- Carries gas from a fitting in a cart's rear panel to a valve in front of it. A fifth line runs the other way, from a relief valve to its vent.
- Datum: the mouth of the valve's port. The panel fitting's mouth lies 40.5 mm further back and 100 mm higher. Both ports are horizontal, face each other and lie in one upright plane.
- Both ports grip 6 mm tube with ferrules. They take in 15.3 mm of it and need at least 20 mm of straight tube from its end.
- The panel hangs on a welded frame, so allow for 0.5 mm of error lengthways and sideways.
- The nearest line beside it is 45 mm away.
- Dry nitrogen, argon or oxygen at up to 3 bar, at room temperature.
- Five to a cart, 200 a year.

Two fixed ports have to be joined without straining their ferrules, although the panel's place varies.

- **Shape:** a Z with a 100 mm riser halfway. If the panel is 0.5 mm out lengthways, the riser bends. Taken as clamped at both ends, it pushes back with at most 12EI/L³ x 0.5 = 12 x 193,000 x 51 / 100³ x 0.5 = 59 N. Sideways error is taken up by turning the tube in its ports before the nuts are tightened.
- **Bends:** 15 mm radius on the centre line. This leaves 20.5 mm straight at each end, so a 16 mm radius would already cut into the length that the ferrules need.
- **Tube:** 6 x 1 mm in 316L, which stays clean in oxygen. Pressure hardly loads it: 0.3 MPa x 4 / (2 x 1) = 0.6 MPa.
- **Process:** sawn, deburred, bent, degreased and passivated. Oil or chips left in the bore could catch fire in oxygen. Bending leaves no joint between the two fittings that could leak.

The part in OpenSCAD (millimetres):

```openscad
// Inlet tube. y points back to the panel, z up. The origin is the tube's front end,
// which lies 15.3 mm inside the valve's port, so the port's mouth is at y = 15.3.

$fn = 96;

LINE_D = 6;
LINE_WALL = 1;
LINE_BEND = 15;
SOCKET = 15.3;  // a twin-ferrule fitting 6 takes this much tube, which runs straight for 20 or more
BULKHEAD_IN = 26;
CUBE = 600;
PANEL_FACE = CUBE / 2 - 1;
PORT_RISE = 100;
MFC_Y = 70;
MFC_L = 124;
CHECK_L = 60;
CHECK_Y = (MFC_Y + MFC_L / 2 + PANEL_FACE - BULKHEAD_IN) / 2;
LINK_TUBE_L = CHECK_Y - CHECK_L / 2 - MFC_Y - MFC_L / 2 + 2 * SOCKET;

// [y, z] corners; the line steps up to the rear panel, and so takes up the frame's error
INLET_TUBE_WAY = [
    [0, 0],
    [LINK_TUBE_L / 2, 0],
    [LINK_TUBE_L / 2, PORT_RISE],
    [LINK_TUBE_L, PORT_RISE]
];

function heading(p, q) = atan2(q[1] - p[1], q[0] - p[0]);

// Stations [point, heading] round the bend at corner p, from heading a to heading b.
function bend(p, a, b, radius) =
    let (
        side = sign(b - a),
        start = p - radius * tan(abs(b - a) / 2) * [cos(a), sin(a)],
        centre = start + side * radius * [-sin(a), cos(a)],
        steps = ceil($fn / 4)
    )
    [for (i = [0 : steps])
        let (h = a + (b - a) * i / steps)
        [centre + side * radius * [sin(h), -cos(h)], h]];

function stations(points, radius) =
    let (last = len(points) - 1)
    concat(
        [[points[0], heading(points[0], points[1])]],
        [for (i = [1 : last - 1])
            each bend(points[i], heading(points[i - 1], points[i]),
                      heading(points[i], points[i + 1]), radius)],
        [[points[last], heading(points[last - 1], points[last])]]
    );

// Circle of radius r square to the path at station s.
function ring(s, r) =
    [for (j = [0 : $fn - 1])
        let (t = 360 * j / $fn)
        [r * cos(t),
         s[0][0] - r * sin(t) * sin(s[1]),
         s[0][1] + r * sin(t) * cos(s[1])]];

// Tube bent through its corner points in the YZ plane.
module bent(points, d, bore, radius) {
    path = stations(points, radius);
    n = len(path);

    // the skin runs out along the outside and back through the bore
    rings = concat(
        [for (i = [0 : n - 1]) ring(path[i], d / 2)],
        [for (i = [n - 1 : -1 : 0]) ring(path[i], bore / 2)]
    );

    polyhedron(
        points = [for (r = rings) each r],
        faces = [
            for (k = [0 : 2 * n - 1], j = [0 : $fn - 1])
                let (k2 = (k + 1) % (2 * n), j2 = (j + 1) % $fn)
                [k * $fn + j, k * $fn + j2, k2 * $fn + j2, k2 * $fn + j]
        ],
        convexity = 6
    );
}

bent(INLET_TUBE_WAY, LINE_D, LINE_D - 2 * LINE_WALL, LINE_BEND);
```
